This is the elbow end of a robot's upper arm. It holds the forearm's housing between two cheeks. Origin: elbow axis, middle plane; x ahead, z up the arm.

- Arm tube: ends at z −180, centred on x −130; socket 150 x 102 mm, corners 40, 38 deep. Six M5 screws go through its wall into the head at z −202.
- Housing: 125 mm wide, swings 192°, from 83° below x to 109° above it; its back stays within 100 mm radius.
- Reducer, near side: 92 mm spigot, face at y −75, twelve M4 on a 102 circle. A bearing trunnion with the same spigot, and eight M4 on the same circle, sits at y +75.
- Motor: 60 mm square, 114 long, lying across the arm 140 mm from the axis at 220°. Its belt runs at y −101.
- Covers close both cheeks at y ±120, each with four M4 into the rim and a fifth on a spacer.
- Rubber buffers end the swing: upward one on the housing's far side (90 mm from the axis, y 52.5, its face 70° above the forearm), downward your own.

Elbow torque peaks at 244 N m; allow 930 N m of bending at the tube. Leads pass inside, and dust stays out. 300 a year.

Cheeks, motor room and neck make a hollow shape that would waste most of a block, and 300 a year does not pay for a die. I sand-cast it in A356 on its side, with the fork's gap in the core and 1.2 to 2° of draft.

The gap is 128 mm, so the housing has 1.5 mm each side. From there to the reducer's and trunnion's seats the cheek floors are 11 mm thick, enough for the M4 threads. Beyond the seats the cheeks run out to y ±120 as open rooms for belt and leads.

The spigot into the tube has a 7 mm wall. An ellipse inside its section has a modulus of 80,000 mm³, so 930 N m makes 12 MPa. The neck carries seats for two buffers, and the far cheek has an anvil for the one on the housing. Where neck and cheeks meet I core the metal out, so that no thick lump freezes last.

The part in CadQuery (millimetres):

```python
"""Arm head. The origin here is the shoulder's axis; the elbow's (axis 3), the brief's datum, lies at x 130, z 580."""

import math
import cadquery as cq

ELBOW_X, ELBOW_Z = 130, 580  # axis 3, ahead of and along the upper arm
LEAN = 18
DROOP = 23
DRAFT, WALL = 1.2, 6  # castings
LEAD = 0.5  # lead-in chamfers
PLAY = 0.04
ZERO_PIN = 4
BUFFER_STUD = 8
BUFFER_GAP = 0.7
FORK_LEAD = 1.2  # chamfer inside the cheeks' rims
LOW_SEAM, HIGH_SEAM = 130, 400
LOW_SECTION = (88, 49, 40)
HIGH_SECTION = (83, 60, 48)
TUBE_ROWS = ((LOW_SEAM + 24, LOW_SECTION), (HIGH_SEAM, HIGH_SECTION))
HIGH_SPIGOT = (75, 51, 40)
HIGH_SPIGOT_Z = 364
HIGH_SCREW_Z, HIGH_SCREW_X = 378, (-48, -21, 21)
ELBOW_R, ELBOW_LOBE_R, ELBOW_LOBE, ELBOW_LOBE_ANGLE = 79, 71, 132, 220
HEAD_GAP = 64
HEAD_Y = 120
BRIDGE_R, HEAD_SEAT_Y, HEAD_MOUTH_R = 102, 75, (56, 50)
ELBOW_COVER = dict(screws=[(-38, -47), (3, 60.5), (166, 44), (153, -51), (134, 39)])
ELBOW_BELT = 140
ELBOW_PLATE_SCREWS = [(115, 39), (115, -39), (134, -39)]
ELBOW_SWING = (-150, 42)
ELBOW_STOP_ANGLE = 70
ANVIL_R = (82, 103)
ANVIL_T = 27
ANVIL_Y = 45
NECK_STOP, NECK_BUFFER_Y, NECK_BUFFER_H, NECK_POCKET_R = (97, -55.4), 12.5, 20, 14  # two buffers at the top of the head's neck end it downward, against this x and z of the housing
ELBOW_ZERO = (64, 198)  # radius and angle in the far cheek
ELBOW_LINE_ANGLE = 228
ELBOW_CLIP_AT = 130
ELBOW_RACK_AT = 82
RACK_R = 20
MOTOR_60 = dict(side=60)
CYCLOID_110 = dict(pcd=102, spigot=92)


def polar(r, angle, x=0, y=0):
    return x + r * math.cos(math.radians(angle)), y + r * math.sin(math.radians(angle))


def bolt_circle(pcd, count, first=0):
    return [polar(pcd / 2, first + 360 * k / count) for k in range(count)]


def four(x, y):
    return [(-x, -y), (x, -y), (x, y), (-x, y)]


def turned_to(points, angle, x=0, y=0):
    """Points of a plane, turned by angle and laid at x, y."""
    return [polar(v, angle + 90, *polar(u, angle, x, y)) for u, v in points]


def on_y(points, y, out):
    """Places on a face square to y; the z of each place points out of the face."""
    return [cq.Location(cq.Plane(origin=(x, y, z), xDir=(1, 0, 0), normal=(0, out, 0))) for x, z in points]


def outline(points):
    return cq.Wire.makePolygon([cq.Vector(x, y, 0) for x, y in points], close=True)


def box_outline(length, width, corner, x=0, y=0):
    wire = outline([(x + u, y + v) for u, v in four(length / 2, width / 2)])
    return wire.fillet2D(corner, wire.Vertices())


def disc(r, x=0, y=0):
    return cq.Wire.makeCircle(r, cq.Vector(x, y, 0), cq.Vector(0, 0, 1))


def oval(r0, r1, length, angle=0, x=0, y=0):
    """Two circles and their tangents; the second lies length away, at angle."""
    flank = math.degrees(math.acos((r0 - r1) / length))
    wire = (
        cq.Workplane()
        .moveTo(*polar(r0, flank))
        .threePointArc((-r0, 0), polar(r0, -flank))
        .lineTo(*polar(r1, -flank, length))
        .threePointArc((length + r1, 0), polar(r1, flank, length))
        .close()
        .val()
    )
    return wire.moved(cq.Location((x, y, 0), (0, 0, 1), angle))


def section(z, depth, width, corner, x=0):
    """A link's section at z; its ends lean 2 degrees from the parting line at y = 0."""
    lean = width * math.tan(math.radians(2))
    wire = outline([(x + depth, 0), (x + depth - lean, width), (x - depth + lean, width),
                    (x - depth, 0), (x - depth + lean, -width), (x + depth - lean, -width)])
    wire = wire.fillet2D(corner, [v for v in wire.Vertices() if abs(v.Y) > 1])
    return wire.moved(cq.Location((0, 0, z)))


def less(sizes, wall):
    return tuple(size - wall for size in sizes)


def across(wire, y0, y1, taper=0):
    """Extrudes a side view (x, z) from y0 to y1."""
    view = cq.Workplane("XZ", origin=(0, y0, 0))
    return view.add(wire.moved(cq.Location(view.plane))).toPending().extrude(y0 - y1, taper=taper)


def drilled(places, d, depth):
    """Drills for holes, or for threads at their major diameter."""
    drill = cq.Solid.makeCylinder(d / 2, depth, cq.Vector(0, 0, 0), cq.Vector(0, 0, -1))
    return cq.Compound.makeCompound([drill.moved(place) for place in places])


def fork_lead(side, r, gap, start, arc, x=0, z=0):
    """The chamfer inside a fork cheek's rim, which has the radius r on the middle plane."""
    rim = r - gap * math.tan(math.radians(DRAFT))
    return (
        cq.Workplane()
        .polyline([(rim - FORK_LEAD, side * gap), (rim + 1, side * gap), (rim + 1, side * (gap + FORK_LEAD + 1))])
        .close()
        .revolve(arc, (0, 0), (0, -1))
        .rotate((0, 0, 0), (0, 1, 0), -start)
        .translate((x, 0, z))
    )


def cover_screws(cover, angle, y, x=0, z=0):
    """Where a cover's screws meet its seat; on the far side the same cover is turned over."""
    side = math.copysign(1, y)
    return on_y(turned_to([(s, -side * t) for s, t in cover["screws"]], angle, x, z), y, side)


ELBOW = (ELBOW_X, ELBOW_Z)
ELBOW_LOBE_XZ = polar(ELBOW_LOBE, ELBOW_LOBE_ANGLE, *ELBOW)
NECK_ROWS = [(HIGH_SEAM, 83, 0), (435, 82, 0), (470, 81, 0), (500, 77, 3), (528, 63, 16), (552, 50, 30)]  # z, half depth, middle
FLARE_XZ, FLARE_R = (14, 479), (73, 50)
FLARE_CORE = [(67, 0), (66.5, 53), (54, HEAD_GAP - 1)]  # the core follows the flare, so that its wall stays even: radius, y


def elbow_gap(wall=0):
    """The room in which the elbow housing swings between the head's cheeks."""
    front = NECK_ROWS[2][1] + 2.5 - wall  # the neck's front leans back from there, for the stroke of its buffers
    ahead = outline([(front, 410 - wall), (ELBOW_X + 60, 440), (ELBOW_X + 60, ELBOW_Z), (front - 20, ELBOW_Z)])
    above = outline([(-50, 556 - wall), (ELBOW_X, 556 - wall), (ELBOW_X, ELBOW_Z + 70), (20, ELBOW_Z + 40)])
    return (
        across(disc(BRIDGE_R + wall, *ELBOW), -HEAD_GAP, HEAD_GAP)
        .union(across(ahead, -HEAD_GAP, HEAD_GAP))
        .union(across(above, -HEAD_GAP, HEAD_GAP))
    )


def round_arm(xs, z, low, high):
    """Places on both sides of the upper arm, between two of its sections (z, sizes)."""
    share = (z - low[0]) / (high[0] - low[0])
    depth, width, corner = (a + (b - a) * share for a, b in zip(low[1], high[1]))
    flat = depth - corner - (width - corner) * math.tan(math.radians(2))
    places = []
    for side in (-1, 1):
        for x in xs:
            out = math.copysign(max(abs(x) - flat, 0) / corner, x)
            way = cq.Vector(out, side * math.sqrt(1 - out * out), 0)
            origin = cq.Vector(x, side * (width - corner) + way.y * corner, z) - way * FLUSH
            places.append(cq.Location(cq.Plane(origin=origin, xDir=(0, 0, 1), normal=way)))
    return places


FLUSH = 0.4  # countersunk heads lie this far under a curved skin
HIGH_SCREWS = round_arm(HIGH_SCREW_X, HIGH_SCREW_Z, *TUBE_ROWS)
ELBOW_CASE_SCREWS = on_y(turned_to(bolt_circle(CYCLOID_110["pcd"], 12, 15), 0, *ELBOW), -HEAD_SEAT_Y, -1)
ELBOW_TRUNNION_HOLES = bolt_circle(CYCLOID_110["pcd"], 8, 22.5)
ELBOW_TRUNNION_SCREWS = on_y(turned_to(ELBOW_TRUNNION_HOLES, 0, *ELBOW), HEAD_SEAT_Y, 1)
ELBOW_PLATE_PLACES = on_y(turned_to(ELBOW_PLATE_SCREWS, ELBOW_LOBE_ANGLE, *ELBOW), -HEAD_SEAT_Y, -1)
ELBOW_COVER_SCREWS = [cover_screws(ELBOW_COVER, ELBOW_LOBE_ANGLE, side * HEAD_Y, *ELBOW) for side in (-1, 1)]  # the last stands on a spacer
ELBOW_SPACERS = [screws[-1] * cq.Location((0, 0, HEAD_SEAT_Y - HEAD_Y)) for screws in ELBOW_COVER_SCREWS]
HEAD_ZERO = on_y([polar(*ELBOW_ZERO, *ELBOW)], HEAD_SEAT_Y, 1)[0]
NECK_SEAT = (cq.Location((ELBOW_X, 0, ELBOW_Z), (0, 1, 0), LEAN + DROOP + ELBOW_SWING[1])
             * cq.Location((NECK_STOP[0], 0, NECK_STOP[1] - BUFFER_GAP - NECK_BUFFER_H)))
NECK_BUFFERS = [NECK_SEAT * cq.Location((0, side * NECK_BUFFER_Y, 0)) for side in (-1, 1)]


def clip_reach(bore, m):
    """From a P-clip's screw to the middle of its loop."""
    return bore / 2 + 2 * m + 1.5


HARNESS_CLIP = (19, 4)
ELBOW_LINE = cq.Location(cq.Plane(
    origin=(ELBOW_X, 0, ELBOW_Z),
    xDir=(polar(1, ELBOW_LINE_ANGLE)[0], 0, polar(1, ELBOW_LINE_ANGLE)[1]),
    normal=(0, 1, 0),
))
ELBOW_POST_FOOT = ELBOW_LINE * cq.Location((ELBOW_CLIP_AT, -clip_reach(*HARNESS_CLIP), HEAD_SEAT_Y))  # on the cheek
ELBOW_RACK_SCREWS = [ELBOW_LINE * cq.Location((ELBOW_RACK_AT, side * (RACK_R + 5), HEAD_SEAT_Y)) for side in (-1, 1)]
STOCK = 2.5  # on cored seats


def cored(d):
    return d - 2 * STOCK


def along_lobe(wire):
    """Lays a view of the elbow cheek, drawn with x from axis 3 toward the motor, on the head."""
    return wire.moved(cq.Location((ELBOW_X, ELBOW_Z, 0), (0, 0, 1), ELBOW_LOBE_ANGLE))


def neck_pocket(more=0, z=0):
    """The room of the neck's buffers, from z above their seat."""
    r = NECK_POCKET_R + more
    return (
        cq.Workplane(cq.Plane(NECK_SEAT * cq.Location((0, 0, z))))
        .slot2D(2 * (NECK_BUFFER_Y + r), 2 * r, 90)
        .extrude(NECK_BUFFER_H)
    )


def head_mouth(more=0):
    return along_lobe(oval(HEAD_MOUTH_R[0] + more, HEAD_MOUTH_R[1] + more, ELBOW_LOBE))


def head_skin():
    cheek = (
        across(oval(ELBOW_R + 1, ELBOW_LOBE_R + 1, ELBOW_LOBE, ELBOW_LOBE_ANGLE, *ELBOW), 0, -HEAD_Y, taper=DRAFT)
        .faces("<Y")
        .edges()
        .fillet(5)
    )
    flare = (
        cq.Workplane("XY", origin=(FLARE_XZ[0], 0, FLARE_XZ[1]))
        .moveTo(FLARE_R[1], -88)
        .lineTo(0, -88)
        .lineTo(0, 0)
        .lineTo(FLARE_R[0] + 1.5, 0)
        .lineTo(FLARE_R[0], -57)
        .threePointArc((58, -69), (FLARE_R[1], -88))
        .close()
        .revolve(360, (0, 0), (0, 1))
    )
    neck = cq.Solid.makeLoft([section(z, depth, HIGH_SECTION[1], min(HIGH_SECTION[2], depth - 8), x) for z, depth, x in NECK_ROWS])
    return cheek.union(flare).mirror("XZ", union=True).union(cq.Workplane(obj=neck))


def head_room():
    inner = less(HIGH_SPIGOT, 7)
    rows = [(HIGH_SPIGOT_Z, inner, 0), (HIGH_SEAM + 4, inner, 0), (HIGH_SEAM + 22, (76, 54, 42), 0), (470, (75, 54, 42), 0), (500, (70, 54, 42), 3), (528, (55, 53, 42), 16)]
    room = cq.Workplane(obj=cq.Solid.makeLoft([section(z, *sizes, x) for z, sizes, x in rows], True))
    room = room.union(across(disc(ELBOW_LOBE_R - WALL, *ELBOW_LOBE_XZ), -HEAD_GAP + 1, HEAD_GAP - 1))

    flare = [*FLARE_CORE, (0, HEAD_GAP - 1)]
    room = room.union(
        cq.Workplane("XY", origin=(FLARE_XZ[0], 0, FLARE_XZ[1]))
        .polyline([(r, -y) for r, y in flare[:0:-1]] + flare)
        .close()
        .revolve(360, (0, 0), (0, 1))
    )
    room = room.cut(elbow_gap(5))

    for side in (-1, 1):
        cheek = (
            across(along_lobe(oval(ELBOW_R - WALL, ELBOW_LOBE_R - WALL, ELBOW_LOBE)), side * (HEAD_GAP + WALL), side * (HEAD_Y - 8))
            .cut(across(head_mouth(4), side * HEAD_GAP, side * (HEAD_SEAT_Y + 2)))
            .union(across(head_mouth(-2), side * (HEAD_Y - 9), side * HEAD_Y))
        )
        room = room.union(cheek)

    motor = along_lobe(box_outline(MOTOR_60["side"] + 6, MOTOR_60["side"] + 4, 6, ELBOW_BELT + 1))
    room = (
        room.union(across(motor, -HEAD_SEAT_Y - 3, HEAD_SEAT_Y + 3))
        .union(across(disc(cored(CYCLOID_110["spigot"]) / 2, *ELBOW), -HEAD_SEAT_Y - 3, HEAD_SEAT_Y + 3))
        .cut(neck_pocket(5, -5))
        .cut(neck_pocket(-6, -BUFFER_STUD - 1))
        .union(elbow_gap())
    )
    for side in (-1, 1):
        room = room.union(fork_lead(side, ELBOW_R + 1, HEAD_GAP, ELBOW_LOBE_ANGLE + 90, 180, *ELBOW))
    room = room.union(neck_pocket())

    anvil = box_outline(ANVIL_R[1] - ANVIL_R[0], ANVIL_T, 2, sum(ANVIL_R) / 2, BUFFER_GAP + ANVIL_T / 2)
    anvil = anvil.moved(cq.Location((ELBOW_X, ELBOW_Z, 0), (0, 0, 1), ELBOW_STOP_ANGLE - LEAN - DROOP - ELBOW_SWING[0]))
    return room.cut(across(anvil, ANVIL_Y, HEAD_GAP))


spigot_depth, spigot_width, spigot_corner = less(HIGH_SPIGOT, PLAY)
spigot = (
    cq.Workplane("XY", origin=(0, 0, HIGH_SPIGOT_Z))
    .rect(2 * spigot_depth, 2 * spigot_width)
    .extrude(HIGH_SEAM - HIGH_SPIGOT_Z)
    .edges("|Z")
    .fillet(spigot_corner)
    .faces("<Z")
    .edges()
    .chamfer(2 * LEAD)
)
head = head_skin().union(spigot).cut(head_room())

for side, screws in zip((-1, 1), ELBOW_COVER_SCREWS):
    head = head.cut(across(head_mouth(), side * HEAD_SEAT_Y, side * HEAD_Y))
    # the gear's seat, with a lead-in
    r = CYCLOID_110["spigot"] / 2
    profile = [(0, 1), (r + LEAD, 1), (r + LEAD, 0), (r, -LEAD), (r, -12), (0, -12)]
    head = head.cut(
        cq.Workplane("XY", origin=(ELBOW_X, 0, ELBOW_Z))
        .polyline([(u, side * (HEAD_SEAT_Y + v)) for u, v in profile])
        .close()
        .revolve(360, (0, 0), (0, 1))
    )
    head = head.cut(drilled(screws[:-1], 4, 8))

head = (
    head.cut(drilled(ELBOW_CASE_SCREWS + ELBOW_TRUNNION_SCREWS + ELBOW_PLATE_PLACES + ELBOW_SPACERS + ELBOW_RACK_SCREWS + [ELBOW_POST_FOOT], 4, 12.5))
    .cut(drilled(NECK_BUFFERS, 6, BUFFER_STUD + 1))
    .cut(drilled(HIGH_SCREWS, 5, 19))
    .cut(drilled([HEAD_ZERO], ZERO_PIN, HEAD_SEAT_Y - HEAD_GAP))
)

result = head
```
